A robot arm stands on this foot, which is held to a bench (z = 0) by four M8 screws on a 132 mm circle and located by two 8 mm pins on the same circle, midway between screws. On top it takes the arm's base flange, 110.9 mm across and 6 mm thick, with its underside at z = 16.35; ten M4 screws at 30° steps and a 3 mm dowel share a 100 mm circle, an M3 screw locks the flange's edge radially opposite the dowel, 3 mm above the underside, and the pattern may be turned to any angle. A 6.5 mm cable enters level with the bench through an M12 × 1.5 gland, 90° from the pins, and its plugs, slack and two M3 earth screws need room under the flange; the arm tilts and twists the foot with up to 150 Nm, and for a moment with 195 Nm when a brake catches it, and 2,500 are needed a year.

Nearly every face is round, so I turn the foot from 6061-T6 bar, mill the rest, tumble off the milled edges and anodise it. The film insulates, so the two M3 earth threads and an 8 mm circle of floor round each are masked and stay bare metal. It is 149 mm across, which leaves metal outside the M8 holes. Their heads sit in 15 mm wide pockets on pads 7.5 mm thick.

The flange rests on a ring between 88 and 111 mm diameter. Inside it a room 12.85 mm high, over a 3.5 mm floor, takes plugs and wires.

The outside slopes at 30° to save mass. At the gland the slope would be only about 10.6 mm high, while the thread, centred 9.5 mm up, reaches 15.5 mm. A 90° stretch therefore stays 20 mm high, with a flat for the gland to seal on. I turn the flange's pattern so that the gland bore passes midway between two M4 threads; in line with one, they would meet.

The model, in CadQuery:

```python
"""Foot. JOINT_SIZES, Size and the constants for them describe the arm's joints; the foot takes from them only the height and sizes of the joint that stands on it."""

import math
import cadquery as cq

SHOULDER_HEIGHT = 89.2
LEAD = 0.4  # lead-in chamfer
PITCH = {2: 0.4, 2.5: 0.45, 3: 0.5, 4: 0.7, 5: 0.8, 6: 1}
CLEAR = {2: 2.2, 2.5: 2.7, 3: 3.4, 4: 4.5, 5: 5.5, 6: 6.6}
PORT_ANGLES = [side * a for side in (1, -1) for a in range(30, 180, 30)]  # five bolts on each side of the dowel
JOINT_SIZES = dict(  # large, small
    radius=(58, 37.5), step=(135.85, 94.65),  # step: from the port's axis to the next joint's axis
    lip=(69, 46.5),
    recess=(55.5, 35.5), flange_t=(6, 5), screw=(4, 3), bolt_circle=(50, 31), bolt_long=(12, 10), dowel=(3, 2),
    alignment=(3, 2.5),
)


class Size:
    """One column of JOINT_SIZES, and the levels along the axis that follow from it."""

    def __init__(self, column):
        self.radius = JOINT_SIZES["radius"][column]
        self.step = JOINT_SIZES["step"][column]
        self.lip = JOINT_SIZES["lip"][column]
        self.recess = JOINT_SIZES["recess"][column]
        self.flange_t = JOINT_SIZES["flange_t"][column]
        self.screw = JOINT_SIZES["screw"][column]
        self.bolt_circle = JOINT_SIZES["bolt_circle"][column]
        self.bolt_long = JOINT_SIZES["bolt_long"][column]
        self.dowel = JOINT_SIZES["dowel"][column]
        self.alignment = JOINT_SIZES["alignment"][column]
        self.seat = self.lip - self.flange_t  # floor of the port's recess
        self.face = self.seat - self.step  # outer face of the output flange


LARGE = Size(0)
FOOT_R, FOOT_RIM, FOOT_LEDGE, FOOT_SLOPE, FOOT_FLOOR, FOOT_ROOM = 74.5, 8, 61, 30, 3.5, 44
FOOT_CONE = FOOT_RIM + (FOOT_R - FOOT_LEDGE) * math.tan(math.radians(FOOT_SLOPE))
FOOT_CIRCLE, FOOT_HOLE, FOOT_PAD, FOOT_POCKET = 66, 8.5, 7.5, 15
FOOT_SEAT = SHOULDER_HEIGHT + LARGE.face
FOOT_PORT_TURN = 105
BOSS_HIGH, BOSS_ARC, GLAND_FACE, GLAND_HIGH = 20, 90, 70, 9.5  # the cable boss runs from one bolt pocket to the next
EARTH_AT = [(-12, 24), (-14, 10)]


def polar(r, angle, *z):
    return (r * math.cos(math.radians(angle)), r * math.sin(math.radians(angle)), *z)


def circle_of(r, count):
    return [polar(r, 360 * (k + 0.5) / count) for k in range(count)]


def level(z, down=False):
    return cq.Workplane(cq.Plane(origin=(0, 0, z), xDir=(1, 0, 0), normal=(0, 0, -1 if down else 1)))


def radial(r, angle, z):
    return cq.Workplane(cq.Plane(origin=polar(r, angle, z), xDir=(0, 0, 1), normal=polar(1, angle, 0)))


def half_section(*corners):
    """The sketch of a round piece: corners (radius, z) or (radius, z, chamfer) about the z axis."""
    points = []
    for k, corner in enumerate(corners):
        here = cq.Vector(*corner[:2])
        neighbours = (corners[k - 1], corners[(k + 1) % len(corners)])
        points += [here + (cq.Vector(*n[:2]) - here).normalized() * corner[2] for n in neighbours] if corner[2:] else [here]
    return cq.Workplane("XZ").polyline([(p.x, p.y) for p in points]).close()


def bolt_points(j):
    return [polar(j.bolt_circle, a) for a in PORT_ANGLES]


FOOT_PORT = cq.Workplane(cq.Plane(origin=(0, 0, FOOT_SEAT), xDir=polar(1, FOOT_PORT_TURN, 0), normal=(0, 0, 1)))

top = FOOT_SEAT + LARGE.flange_t
blank = half_section(
    (0, 0), (FOOT_R, 0, LEAD), (FOOT_R, BOSS_HIGH, 1), (LARGE.radius, BOSS_HIGH), (LARGE.radius, top, 0.3), (LARGE.recess, top, LEAD),
    (LARGE.recess, FOOT_SEAT), (FOOT_ROOM, FOOT_SEAT, LEAD), (FOOT_ROOM, FOOT_FLOOR), (0, FOOT_FLOOR),
).revolve(360, (0, 0, 0), (0, 1, 0))

slope = (
    half_section((FOOT_R, FOOT_RIM), (FOOT_R + 1, FOOT_RIM), (FOOT_R + 1, 2 * BOSS_HIGH), (LARGE.radius, 2 * BOSS_HIGH), (LARGE.radius, FOOT_CONE), (FOOT_LEDGE, FOOT_CONE))
    .revolve(360 - BOSS_ARC, (0, 0, 0), (0, 1, 0))
    .rotate((0, 0, 0), (0, 0, 1), 180 + BOSS_ARC / 2)
)
pockets = level(FOOT_PAD).polarArray(FOOT_CIRCLE + 6, 45, 360, 4).slot2D(12 + FOOT_POCKET, FOOT_POCKET).extrude(BOSS_HIGH)
gland_flat = (
    cq.Workplane("XY")
    .box(FOOT_R - GLAND_FACE + 1, FOOT_R, BOSS_HIGH, centered=(False, True, False))
    .translate((-FOOT_R - 1, 0, 0))
)
foot = blank.cut(slope).cut(pockets).cut(gland_flat)

# What takes an output flange: ten threads, a clocking dowel, and the hole for the screw that locks the flange's edge.
pitch = PITCH[LARGE.screw]
deep = LARGE.bolt_long - LARGE.flange_t + 2 * pitch
foot = (
    foot
    # port bolts
    .copyWorkplane(FOOT_PORT)
    .pushPoints(bolt_points(LARGE))
    .cboreHole(LARGE.screw - pitch, LARGE.screw, deep, deep + 3.5 * pitch)
    # clocking dowel
    .copyWorkplane(FOOT_PORT)
    .pushPoints([(LARGE.bolt_circle, 0)])
    .hole(LARGE.dowel, LARGE.dowel + 2)
    # alignment screw
    .copyWorkplane(radial(LARGE.radius, 180 + FOOT_PORT_TURN, FOOT_SEAT + LARGE.flange_t / 2))
    .pushPoints([(0, 0)])
    .hole(CLEAR[LARGE.alignment], 3)
)

foot = (
    foot
    # mounting holes
    .copyWorkplane(level(FOOT_PAD))
    .pushPoints(circle_of(FOOT_CIRCLE, 4))
    .hole(FOOT_HOLE, FOOT_PAD)
    # locating holes
    .copyWorkplane(level(0, down=True))
    .pushPoints([(0, FOOT_CIRCLE), (0, -FOOT_CIRCLE)])
    .hole(8, 6)
    # earth screw
    .copyWorkplane(level(FOOT_FLOOR))
    .pushPoints(EARTH_AT)
    .hole(3, FOOT_FLOOR + 1)
    # gland thread
    .copyWorkplane(radial(GLAND_FACE, 180, GLAND_HIGH))
    .pushPoints([(0, 0)])
    .cboreHole(12 - 1.5, 12, 11, GLAND_FACE - FOOT_ROOM + 1)
)

result = foot
```
